A small motor runs in a waterproof ABS capsule under a pool toy. It is slid in from one end, and this part then closes that end for good. Take x from the motor's front face, along its axis.

- The capsule ends at x 21.8. Outside it is 18.5 mm round with flats 15 mm apart; its opening is 16.1 mm round with flats 12.6 mm apart.
- The motor's rear face is at x 18.6. On it are a 5 mm boss, 1 mm high, in the middle, and two solder tabs, 2 mm long, 4 mm either side of the middle and in line with the flats. Leads are soldered to the tabs.
- The motor must not slide back: a propeller is pushed onto the shaft with about 40 N toward this end.
- Watertight at 1 m depth.
- 100,000 a year.

This part has to seal once and also stop the motor. Moulding it in ABS, like the capsule, lets solvent cement join the two.

A plate 1.2 mm thick covers the end, flush with the capsule's outside. A lip reaches 1.5 mm into the opening with about 0.06 mm of room all round for cement, and a 0.3 mm chamfer leads it in. The lip is hollow, which leaves space for the soldered leads.

Two posts, 2.2 mm across, stand 4.4 mm either side of the middle, toward the flats. There they miss both the boss and the tabs. They end at x 18.75, 0.15 mm short of the motor, so the cap seats before they touch. When the propeller is pushed on, they carry 40 N on 7.2 mm2 at their ends, about 6 MPa.

The mould parts at the plate, and the posts have 0.6 degrees of draft.

The model, in CadQuery:

```python
"""Capsule cap."""

import cadquery as cq

FLOOR = 1.2  # thickness of the plate over the capsule's end
MOTOR_D = 15.5
MOTOR_FLATS = 12
MOTOR_L = 18.6
CAPSULE_L, CAPSULE_WALL, CAPSULE_PLAY = 21.8, 1.35, 0.15


def flatted(grow, x, length):
    """The motor's section, grown all round, extruded from x."""
    section = (
        cq.Sketch()
        .circle(MOTOR_D / 2 + grow)
        .rect(2 * MOTOR_D, MOTOR_FLATS + 2 * grow, mode="i")
    )
    return cq.Workplane("YZ", origin=(x, 0, 0)).placeSketch(section).extrude(length)


plate = flatted(CAPSULE_PLAY + CAPSULE_WALL, CAPSULE_L, FLOOR)

# the lip that is cemented into the capsule
lip = (
    flatted(CAPSULE_PLAY + 0.09, CAPSULE_L, -1.5)
    .faces("<X")
    .edges()
    .chamfer(0.3)
    .cut(flatted(-0.9, CAPSULE_L, -1.5))
)

# two posts hold the motor home
posts = (
    cq.Workplane(cq.Plane(origin=(CAPSULE_L, 0, 0), xDir=(0, 1, 0), normal=(-1, 0, 0)))
    .pushPoints([(0, -(MOTOR_FLATS - 3.2) / 2), (0, (MOTOR_FLATS - 3.2) / 2)])
    .circle(1.1)
    .extrude(CAPSULE_L - MOTOR_L - 0.15, taper=0.6)
)

result = plate.union(lip).union(posts)
```
